When a cargo drone is packed, each front rotor arm lies alongside the frame and must stay there on rough roads.

- Holds a round carbon tube, 50 mm in diameter, with about 100 N; a person pulls it free by hand.
- Bolts to the flat outer side of a frame beam through two M6 holes, 30 mm apart on a near-vertical line. The datum is midway between them.
- The tube's axis passes 94 mm out from the beam and 63 mm below the datum.
- The tube runs 3° out of parallel with the beam's side.
- It arrives from outside and leaves the same way, within 3° of square to the beam.
- Must not scratch the tube. Rain, dust, 0 to 40 °C.
- 2,000 a year.

The tube has to snap in and out by hand each time the drone is packed, so I want a clip and its bracket in one piece. Glass-filled nylon, injection moulded, gives both.

The cradle has a radius of 25.2 mm. Its mouth is 44.8 mm wide and the tube, with a film round it, 50.3 mm, so it pushes each jaw aside by about 2.8 mm. The jaws themselves are stiff, ribbed hooks. The bending happens in a short wall behind each jaw, 3.4 mm thick at its ends and 3.9 mm in its middle, measured at mid-width, which keeps the holding force in one place that can be tuned in the mould. Sloping lips guide the tube in.

The tube is dragged over two edges every time, where the lips meet the cradle. Left sharp, at about 124° and in glass-filled nylon, they would scratch it, so both have a 1 mm radius. Even a rounded edge of this nylon rubs, so I ask the tube's designer for a band of clear polyurethane film, 0.15 mm thick and 50 mm wide, where the clip grips it. The band reaches 8 mm past each side of the clip, so the ends of the lips stay on it too, and the cradle still has 0.05 mm of room all round. The radius widens the mouth by 0.3 mm and the film thickens the tube by as much, so the jaws still move by about 2.8 mm.

The tube crosses at 3°, so the cradle flares by 3° toward both faces; a straight bore would bear on its edges.

The bracket is 34 mm wide. Pockets from both faces leave a 3 mm web in the middle with walls round it, which is stiff over the 94 mm reach and cools evenly. Two 12 mm wells let the M6 bolts in from outside onto a 4.4 mm foot.

CAD program (build123d, mm):

```python
"""Front arm rest."""

import math
from build123d import *

SIDES = (-1, 1)
CLEAR = {2.5: 2.9, 3: 3.4, 4: 4.5, 5: 5.5, 6: 6.6, 8: 9}
MOULD_DRAFT = 1
LEAST_DRAFT = 0.6
MOULD_WALL = 3
BEAM_W = 30
BEAM_Y, BEAM_MID, BEAM_PITCH = 160, (34, 523), 12
REST_AT, REST_W, REST_BOLT, REST_FOOT, REST_HEEL, REST_WELL = {"front": 92, "rear": -78}, 34, 15, 4.4, 29, 12
CLIP_WALL = 3.4
CLIP_SPRING = (128, 164)
CLIP_MOUTH = 62
CLIP_FLARE = 3
CLIP_EDGE = 1  # radius where a lip meets the cradle, since the tube is dragged over it
CLIP_LIP, CLIP_BACK, CLIP_SHOULDER = (14, 28), 33, (50, 27)  # length and angle of the lead-in; the bracket behind the tube's axis
CLIP_JAW = [(26, 33, 1.5), (14, 37, 12), (-13, 40, 8), (-25, 32, 3)]  # from tip to heel, about the tube's axis
CLIP_POCKET = [(22.5, 30.9, 1.5), (13, 34, 9), (-12, 37, 5), (-21.5, 31, 1.5), (-17, 25, 1.5), (-2, 34, 29), (13, 27.5, 3)]
PIN = {"front": (358, 241, 471), "rear": (-284, 227, 584)}
PIN_LEAN_BACK, PIN_LEAN_IN = 7, {"front": -3, "rear": 1.5}
SPREAD, FOLD = 51, 126
ARM_OFFSET = 16
TUBE_D = 50  # without its film, which is 0.15 thick


def polar(r, angle, about=(0, 0)):
    return about[0] + r * math.cos(math.radians(angle)), about[1] + r * math.sin(math.radians(angle))


def corner(before, at, after, r):
    """Where an arc of radius r leaves the line into a corner, its middle, and where it joins the line out of it."""
    a, b = (before - at).normalized(), (after - at).normalized()
    half = math.radians(a.get_angle(b)) / 2
    return at + a * (r / math.tan(half)), at + (a + b).normalized() * (r / math.sin(half) - r), at + b * (r / math.tan(half))


def rounded(points, closed=True):
    """A wire through corners (x, y) or (x, y, radius)."""
    spots = [Vector(p[0], p[1]) for p in points]
    turns = [corner(spots[k - 1], spots[k], spots[(k + 1) % len(spots)], p[2]) if len(p) > 2 else (spots[k],) for k, p in enumerate(points)]
    edges = []
    for k, turn in enumerate(turns):
        if len(turn) > 1:
            edges.append(Edge.make_three_point_arc(*turn))
        if (closed or k + 1 < len(turns)) and (turns[(k + 1) % len(turns)][0] - turn[-1]).length > 1e-6:
            edges.append(Edge.make_line(turn[-1], turns[(k + 1) % len(turns)][0]))
    return Wire(edges)


def drafted(outline, plane, start, end, angle=MOULD_DRAFT, mode=Mode.ADD, radius=0):
    """Extrudes an outline, drawn on a plane, between two heights over that plane. It narrows by an angle on its way from start to end, where its edge may have a radius."""
    anticlockwise = sum(p[0] * q[1] - p[1] * q[0] for p, q in zip(outline, [*outline[1:], outline[0]])) > 0
    solid = Solid.extrude_taper(Face(rounded(outline if anticlockwise else outline[::-1])), (0, 0, abs(end - start)), angle)
    if radius:
        solid = solid.fillet(radius, solid.faces().sort_by(Axis.Z)[-1].edges())
    solid = plane.offset(start) * (solid if end > start else solid.mirror(Plane.XY))
    if mode != Mode.PRIVATE:
        add(solid, mode=mode)
    return solid


def cone(place, d, length, angle=MOULD_DRAFT):
    """A boss or a mould's pin, which widens from its tip at a place, along z."""
    return place * Solid.make_cone(d / 2, d / 2 + length * slope(angle), length)


def slope(angle):
    return math.tan(math.radians(angle))


def facing(point, way):
    """A place at a point, with its z along a direction."""
    return Plane(point, z_dir=way).location


def both_sides(points):
    """An outline from the (x, y) of its left half."""
    return [*points, *[(p[0], -p[1], *p[2:]) for p in points[::-1]]]


ALONG_X = Plane.YZ  # outlines of (y, z), heights toward +x
ENDS = {"front": 1, "rear": -1}
CORNERS = [(end, side) for end in ENDS for side in SIDES]
BEAM = Pos(BEAM_MID[0], 0, BEAM_MID[1]) * Rot(0, BEAM_PITCH, 0)
BULKHEAD = {end: Pos(x, 0, z) * Rot(0, -PIN_LEAN_BACK, 0) for end, (x, y, z) in PIN.items()}
UPRIGHT = [BULKHEAD[end] * Pos(0, side * PIN[end][1], 0) * Rot(side * PIN_LEAN_IN[end], 0, 0) for end, side in CORNERS]
FLIP = [Rot(180 * (ENDS[end] * side > 0), 0, 0) for end, side in CORNERS]  # one hinge serves all corners, two of them upside down
BASES = [up * Rot(0, 0, 180 * (end == "rear")) * flip for up, flip, (end, side) in zip(UPRIGHT, FLIP, CORNERS)]
ARMS = [base * Rot(0, 0, -SPREAD - FOLD) for base in BASES]


def seen_from(frame, place):
    return frame.inverse() * place


def point(place, *p):
    return (place * Pos(*p)).position


def way(place, *d):
    return point(place, *d) - place.position


def rest_frame(end, side):
    """An arm rest's axes: y outward from the beam, z toward the folded tube."""
    origin = point(BEAM, REST_AT[end], side * (BEAM_Y + BEAM_W / 2), 0)
    up = way(BULKHEAD[end], 0, 0, -ENDS[end])
    return Plane(origin, x_dir=Vector(0, side, 0).cross(up), z_dir=up).location


def tube_at_rest(end):
    """Where the folded tube's axis crosses its rest."""
    arm = seen_from(rest_frame(end, -1), ARMS[CORNERS.index((end, -1))])
    start, along = point(arm, 0, ARM_OFFSET, 0), way(arm, 1, 0, 0)
    return start - along * (start.X / along.X)


def rest_wells(end, more=0):
    """The ways to a rest's two bolts, from outside."""
    return [cone(facing((0, REST_FOOT - more, k * REST_BOLT), (0, 1, 0)), REST_WELL + 2 * more, tube_at_rest(end).Y + TUBE_D, LEAST_DRAFT) for k in SIDES]


def clip_frame(end):
    """In a rest's section: x from the tube's axis, the way that the arm swings out."""
    tube = tube_at_rest(end)
    return Pos(tube.Y, tube.Z) * Rot(0, 0, -ENDS[end] * PIN_LEAN_IN[end])


end = "front"

tube, r, wall = tube_at_rest(end), TUBE_D / 2 + 0.2, MOULD_WALL
about_tube = lambda points, hand: [(*tuple(point(clip_frame(end), p[0], hand * p[1]))[:2], *p[2:]) for p in points]
(heel, root), back, (shoulder, high) = CLIP_SPRING, -CLIP_BACK, CLIP_SHOULDER
lip = lambda s: polar(s, CLIP_LIP[1], polar(r, CLIP_MOUTH))
spring = [(*polar(r + CLIP_WALL, heel), 2), (*polar((r + CLIP_WALL) / math.cos(math.radians(root - heel) / 2), (heel + root) / 2), r - 6), (*polar(r + CLIP_WALL, root), 1.5)]
jaw = [lip(-6), (*lip(CLIP_LIP[0]), 1.5), *CLIP_JAW, *spring, (back, polar(r + CLIP_WALL, root)[1] + 1, 1.5), (back, high, 3)]
outline = [(-1, -REST_HEEL), (REST_FOOT + 10, -REST_HEEL, 6), *about_tube([*jaw[:-1], (back, high + 10, 12)], -1)[::-1], *about_tube([*jaw, (-shoulder, high, 6)], 1), (-1, REST_HEEL)]
neck = both_sides([(back - wall, -5.5, 3), (-r - CLIP_WALL, -5.5, 1.5)])
pocket = [(REST_FOOT, wall - REST_HEEL, 1.5), (REST_FOOT + 8.5, wall - REST_HEEL, 3), *about_tube([(back - wall, -high - 9, 9), *neck, (back - wall, high - wall, 1.5), (2 - shoulder, high - wall, 3)], 1),
          (REST_FOOT, REST_HEEL + 2, 1.5)]
with BuildPart() as pockets:
    for k in SIDES:
        for shape in (pocket, *[about_tube(CLIP_POCKET, hand) for hand in SIDES]):
            drafted(shape, ALONG_X, k * REST_W / 2, k * wall / 2, radius=wall / 3)
    add(rest_wells(end, wall), mode=Mode.SUBTRACT)
with BuildPart() as rest:
    # One half, with its cradle and the rounded edges of its mouth, and then its mirror image
    drafted(outline, ALONG_X, 0, REST_W / 2, LEAST_DRAFT)
    add(cone(facing((0, tube.Y, tube.Z), (1, 0, 0)), 2 * r, REST_W, CLIP_FLARE), mode=Mode.SUBTRACT)
    fillet([rest.edges().sort_by_distance((REST_W / 4, *p))[0] for hand in SIDES for p in about_tube([polar(r, CLIP_MOUTH)], hand)], CLIP_EDGE)
    mirror(about=Plane.YZ)
    split(bisect_by=Plane.XZ, keep=Keep.BOTTOM)
    add([*pockets.part.solids(), *rest_wells(end)], mode=Mode.SUBTRACT)
    add([cone(facing((0, 0, k * REST_BOLT), (0, 1, 0)), CLEAR[6], REST_FOOT) for k in SIDES], mode=Mode.SUBTRACT)

result = rest.part
```
